This is the shaft of a six-pole magnet motor, 3,000 a year. Measure from the motor's mounting face; rearwards is positive.

- −20 to 0: output end for a 9 mm clamping bore.
- Up to 1.5: the shield has a 12 mm hole.
- 2.5 to 10.5: bearing 6000 (10 × 26 × 8), fitted from the front.
- 16 to 20 and 56 to 60: balance rings, 14 mm bore, bonded.
- 20 to 56: six arc magnets with a 20.06 mm inside diameter, bonded. The shaft must carry their flux.
- 80.5 to 87.5: bearing 608 (8 × 22 × 7), fitted from behind.
- 87.5 to 92.5: encoder magnet holder, 8 mm bore, bonded.

Glue gaps are 0.06 mm on the diameter for rings and magnets, and half that for the holder. Peak torque is 0.72 N m, top speed 4,300 rpm. A spring preloads the bearings with 38 N.

Shaft and magnet yoke are one piece of C45. The steel carries flux well enough for a solid 20 mm yoke, and there is no sleeve to press on or to run out. The bar is turned from both ends, and the seats are ground in one holding so that they share an axis. That holding is between centres, and plain end faces would give the centres nothing to hold. Each end face therefore has a centre hole: 60°, 2 mm pilot, 4.25 mm across the mouth, 4.5 mm deep.

Every diameter falls away from the yoke: 13.94, 13, 10 and 8.99 mm to the front, 13.94, 11 and 8 mm to the rear. Rings and bearings therefore slide on from their own end without crossing a larger seat. The 13 and 11 mm necks are also the shoulders for the two inner rings.

Bearing seats are 0.007 mm over size for a light press. The ring seats are 0.06 mm under size for glue, and the last 5 mm is 7.97 mm for the holder.

Torque is no problem: 0.72 N m in the 8.99 mm end gives 5 MPa of shear.

The part in CadQuery (millimetres):

```python
"""Rotor shaft."""

import cadquery as cq

SMALL_SEAT = 0.007
BOND = 0.06  # glue gap, on the diameter
B6000 = (10, 26, 8, 15.1)
B608 = (8, 22, 7, 12.5)
MOTOR_Y = 83.5
MOTOR_SHAFT_D = 9
MOTOR_SHAFT_L = 20
BODY_Y = 102
REAR_SHIELD_Y = 142.5
FRONT_SPIGOT_L = 1.5
FRONT_LIP_Z = 1.5
SPRING_GAP = 1
TOWER_Z = 28.5
LAMINATION_T = 0.5
LAMINATIONS = 72
STACK_L = LAMINATION_T * LAMINATIONS
STACK_Y = BODY_Y + FRONT_SPIGOT_L
YOKE_D = 20
BALANCE_BORE, BALANCE_L, FRONT_NECK_D, REAR_NECK_D = 14, 4, 13, 11
MOTOR_BEARING_Y = MOTOR_Y + FRONT_LIP_Z + SPRING_GAP
TOWER_Y = REAR_SHIELD_Y + TOWER_Z
HOLDER_GRIP = 5
CENTRE_PILOT, CENTRE_MOUTH, CENTRE_DEPTH = 2, 4.25, 4.5  # 60 degree centre holes, for grinding


def contour(steps):
    """The (radius, z) corners of a turned section given as (diameter, z); a third number chamfers that corner."""
    corners = [cq.Vector(s[0] / 2, s[1]) for s in steps]
    points = []
    for k, (step, here) in enumerate(zip(steps, corners)):
        beside = (corners[k - 1], corners[(k + 1) % len(corners)])
        points += [here + (other - here).normalized() * step[2] for other in beside] if len(step) > 2 else [here]
    return [(p.x, p.y) for p in points]


YOKE_Z, ROTOR_SHOULDER_Z, ROTOR_SEAT_Z = STACK_Y - MOTOR_Y, MOTOR_BEARING_Y + B6000[2] - MOTOR_Y, TOWER_Y - B608[2] - MOTOR_Y
ROTOR_END_Z = ROTOR_SEAT_Z + B608[2] + HOLDER_GRIP
ROTOR_SHAFT = [
    (0, -MOTOR_SHAFT_L), (MOTOR_SHAFT_D - 0.01, -MOTOR_SHAFT_L, 0.5), (MOTOR_SHAFT_D - 0.01, 0), (B6000[0] + SMALL_SEAT, 1),
    (B6000[0] + SMALL_SEAT, ROTOR_SHOULDER_Z), (FRONT_NECK_D, ROTOR_SHOULDER_Z), (FRONT_NECK_D, YOKE_Z - BALANCE_L - 1),
    (BALANCE_BORE - BOND, YOKE_Z - BALANCE_L), (BALANCE_BORE - BOND, YOKE_Z), (YOKE_D, YOKE_Z, 0.2), (YOKE_D, YOKE_Z + STACK_L, 0.2),
    (BALANCE_BORE - BOND, YOKE_Z + STACK_L), (BALANCE_BORE - BOND, YOKE_Z + STACK_L + BALANCE_L + 0.5, 0.5),
    (REAR_NECK_D, YOKE_Z + STACK_L + BALANCE_L + 0.5), (REAR_NECK_D, ROTOR_SEAT_Z), (B608[0] + SMALL_SEAT, ROTOR_SEAT_Z),
    (B608[0] + SMALL_SEAT, ROTOR_SEAT_Z + B608[2] - 0.2), (B608[0] - BOND / 2, ROTOR_SEAT_Z + B608[2]), (B608[0] - BOND / 2, ROTOR_END_Z, 0.5), (0, ROTOR_END_Z)]

shaft = (
    cq.Workplane("XZ")
    .polyline(contour(ROTOR_SHAFT))
    .close()
    .revolve(360, (0, 0), (0, 1))
    .faces("<Z")
    .workplane()
    .cskHole(CENTRE_PILOT, CENTRE_MOUTH, 60, CENTRE_DEPTH)
    .faces(">Z")
    .workplane()
    .cskHole(CENTRE_PILOT, CENTRE_MOUTH, 60, CENTRE_DEPTH)
)

result = shaft
```
